- In a tape feeder, a lever cocks a sprung arm that later pulls off the tape's cover film. This part joins lever and arm.
- Datum: the lever's rivet at rest; x to the rear, y up. The rivet has a 3.95 mm journal with 1.8 mm between its shoulders.
- The arm's pin rests at (138.1, -10.7). It carries a 4.1 mm bronze bush, 1.6 mm long, under a 6 mm clip.
- Stroke: the rivet moves 20 mm forward on an arc and dips 3 mm on the way. The arm must be pulled along.
- On the way back, taut film may hold the pin up to 18 mm forward of its rest. The lever must still get home.
- Obstacles in the same plane: a cylinder above y = -6.1 from x = 47 to 87; a wall below y = -17.4 near x = 36; a window from y = -17.6 to -4.6 that ends at x = 146; another link, 7 mm wide with a round end, that runs forward from a pin on the same lever, at (-5.8, 6.1) at rest.
- Load: about 4 N, always pulling. Five strokes a second.
- 3,000 a year.

The link only ever pulls, with about 4 N, so a flat strip is enough. It is laser-cut from 1.5 mm stainless 304, needs no tooling, and only its pivot hole is reamed.

- **Slot:** 18 mm between end centres and 4.2 mm wide for the 4.1 mm bush. At rest the bush lies at the rear end, which draws the arm forward. When film holds the arm, the link slides home along the bush. The film's pull therefore comes from the arm's spring and not from the lever.
- **Crank:** a straight strip from rivet to pin would run into the cylinder. Behind the eye the link drops and passes under it, with about 1.7 mm to spare at rest and 0.6 mm in mid-stroke.
- **Width:** 6.5 mm along the strip. The crank sets it some 10 mm off the line of pull, which gives 4 × 10 / 10.6 = 4 MPa of bending.
- **Ends:** 1.7 mm of metal stands beside both the 4 mm hole and the slot, and 2.4 mm behind the slot's loaded end.

CAD program (build123d, mm):

```python
"""Peel link. The slot lets the feed go home while taut film holds the peel arm back."""

from build123d import *

STRIP = 1.5
O = Vector(0, 0)


def polar(radius, angle, about=O):
    return about + Vector(radius, 0).rotate(Axis.Z, angle)


LEVER = Vector(125, 45)
PEEL_RIVET = polar(25, -61, LEVER)
PEEL = Vector(267, -8)
PEEL_PIN = polar(22, 68, PEEL)
LOST_MOTION = 18


def outline(*corners, about=O):
    """A polygon of (x, y), (x, y, radius) or (point, radius) corners, with its origin at about."""
    corners = [(c[0].X, c[0].Y, c[1]) if isinstance(c, tuple) and isinstance(c[0], Vector) else (*c, 0)[:3] for c in corners]
    corners = [(Vector(x, y) - about, radius) for x, y, radius in corners]
    with BuildSketch() as sketch:
        Polygon(*[point for point, _ in corners], align=None)
        for point, radius in corners:
            if radius:
                fillet(sketch.vertices().sort_by_distance(point)[0], radius)
    return sketch.sketch


def drill(diameter, *points, about=O):
    """Through holes along z."""
    with Locations(*[Vector(point) - about for point in points]):
        Hole(diameter / 2)


x, y = PEEL_PIN.X, PEEL_PIN.Y
with BuildPart() as link:
    with BuildSketch():
        add(outline((PEEL_RIVET + (-3.7, 3.7), 3.6), (PEEL_RIVET + (-3.7, -3.7), 3.6), (144, 19.4, 2), (148, 9, 5), (222, 8.5, 8), (232, y - 3.8, 8), (x + 4.5, y - 3.8, 3.7),
                    (x + 4.5, y + 3.8, 3.7), (232, y + 3.8, 8), (222, 15, 8), (153.5, 15.5, 2), (149, 26.8, 5), about=PEEL_RIVET))
        with Locations(PEEL_PIN - PEEL_RIVET - (LOST_MOTION / 2, 0)):
            SlotCenterToCenter(LOST_MOTION, 4.2, mode=Mode.SUBTRACT)
    extrude(amount=STRIP)
    drill(4, O)

result = link.part
```
